This platform carries the batteries and flight controller on top of a spraying drone. From its centre, x across and y along the packs: four M3 posts below it at x ±64, y ±86; two packs, 66 x 160 mm and 1.32 kg each, at x ±62; a controller 36 x 58 mm in the middle, whose cables must drop through near y ±46; four M3 posts for a hood at x ±21.5, y -62 and 54; a strap round everything at y 0; and end stops that hook over its edges at y ±92. The whole load is 3.1 kg at up to 2 g, in spray, and 60 are built a year.

Everything here mounts on one level, so a flat plate will do: 7075 sheet, 1.9 mm thick, routed to 190 x 184 mm and anodised. Its sides end flush with the packs, so the strap runs straight down past them, and its other edges lie where the end stops hook on.

Between the post rows the load bends it by about 61 N x 172 mm / 8 = 1.3 N m. Even across the cut-outs that stays under 20 MPa.

So metal can come out under the packs: four windows of 36 x 50 mm save about 37 g and still leave each pack a frame to lie on. Two slots, 34 x 12 mm at y ±46, pass the controller's cables. All screw holes are 3.4 mm. Corners and windows have 8 mm radii, which a router cutter follows easily and which don't start cracks.

CAD program (CadQuery, mm):

```python
"""Deck."""

import cadquery as cq

CLEAR = {3: 3.4, 4: 4.5}  # clearance drills
PLATE = 1.9
HUB_FILLET = 8
WINDOW_FILLET = 8
DECK = (190, 184)
DECK_POST = (64, 86)
DECK_SLOT_Y = 46
DECK_SLOT = (34, 12)
PACK = (66, 160, 54)
PACK_X = 62
HOOD_POST_X = 21.5
HOOD_POST_Y = (-62, 54)


def both_ways(x, y):
    return [(x, y), (-x, y), (-x, -y), (x, -y)]


HOOD_SCREWS = [(s * HOOD_POST_X, y) for y in HOOD_POST_Y for s in (-1, 1)]
DECK_HOLES = both_ways(*DECK_POST) + HOOD_SCREWS
DECK_WINDOWS = both_ways(PACK_X, PACK[1] / 4)

windows = (
    cq.Workplane("XY")
    .pushPoints(DECK_WINDOWS)
    .rect(PACK[0] - 30, PACK[1] / 2 - 30)
    .extrude(PLATE)
    .edges("|Z")
    .fillet(WINDOW_FILLET)
)

result = (
    cq.Workplane("XY")
    .rect(*DECK)
    .extrude(PLATE)
    .edges("|Z")
    .fillet(HUB_FILLET)
    .cut(windows)
    .faces(">Z")
    .workplane(origin=(0, 0, 0))
    .pushPoints([(0, DECK_SLOT_Y), (0, -DECK_SLOT_Y)])
    .slot2D(*DECK_SLOT)
    .cutThruAll()
    .faces(">Z")
    .workplane(origin=(0, 0, 0))
    .pushPoints(DECK_HOLES)
    .hole(CLEAR[3])
)
```
